Lab staff empty a bath through a valve below its insulated tank. This piece leads the liquid from the tank's floor to the valve's elbow. Depths are measured down from the floor's underside.

- Tank floor: 1 mm stainless 304 with an 8 mm hole. The joint must stay tight with water and glycol at -20 to 100 °C.
- Foam fills the first 20 mm. Then comes a sheet with an opening of 19 x 21 mm, through which the piece is passed.
- Elbow: its G1/4 male thread reaches from 33 mm up to 22 mm, and its body begins at 40 mm. At least six turns must engage. The thread is parallel and is made tight with sealant.
- The way through must be at least 7.5 mm wide everywhere.
- Closing the drain plug by hand puts up to 2 N m on the piece, about a horizontal axis.
- Quantity: 1,500 a year.

The piece is turned from 18 mm bar in stainless 304, the floor's own grade, and TIG-welded to it. It is 31 mm long, so the elbow enters by 31 - 22 = 9 mm, or 9 / 1.337 = 6.7 turns.

The upper 13 mm is a neck of 12 mm diameter with an 8 mm bore. Its 2 mm wall can be welded to a 1 mm floor. The full 18 mm would set a 5 mm wall against that sheet, which would burn through before the wall melted. A hand on the plug bends the neck by 2,000 x 6 / 817 = 15 MPa.

The floor is the weak spot. A 1 mm weld spreads the load to a radius of 7 mm, where the 1 mm sheet bends by about 6 x 2,000 / (2 x 3.14 x 7 x 1²) = 273 MPa. That is above the 210 MPa at which 304 starts to yield, but below the 1.5 x 210 = 315 MPa that yields a sheet through its full thickness. The floor may take a slight set when the plug is first closed hard, but it doesn't give way.

The lower 18 mm keeps the bar's diameter. It leaves 2.4 mm of wall outside the G1/4 thread and passes the 19 mm opening with 0.5 mm to spare on each side. The thread is 11 mm deep, 2 mm more than the elbow uses, and its core is drilled to 14 mm so that the tap has room to run out.

The part in OpenSCAD (millimetres):

```openscad
// Drain socket, drawn upside down: z is the depth below the underside of the tank's floor.

$fn = 96;

DRAIN_L = 31;
DRAIN_BORE = 8;
G14 = 13.157;
DRAIN_NECK = 12;
DRAIN_D = 18;
DRAIN_HEAD = 18;

DRAIN_OUTSIDE = [
    [DRAIN_NECK, 0],
    [DRAIN_NECK, DRAIN_L - DRAIN_HEAD],
    [DRAIN_D, DRAIN_L - DRAIN_HEAD],
    [DRAIN_D, DRAIN_L]
];
DRAIN_THREAD = 11;
DRAIN_CORE = [11.8, 14];

core = DRAIN_CORE[0];
depth = DRAIN_CORE[1];

// A solid of revolution about z from [diameter, z] corners.
module turned(profile) {
    rotate_extrude()
        polygon([for (p = profile) [p[0] / 2, p[1]]]);
}

turned(concat(
    [[DRAIN_BORE, 0]],
    DRAIN_OUTSIDE,
    [
        [G14, DRAIN_L],
        [G14, DRAIN_L - DRAIN_THREAD],
        [core, DRAIN_L - DRAIN_THREAD],
        [core, DRAIN_L - depth],
        [DRAIN_BORE, DRAIN_L - depth]
    ]
));
```
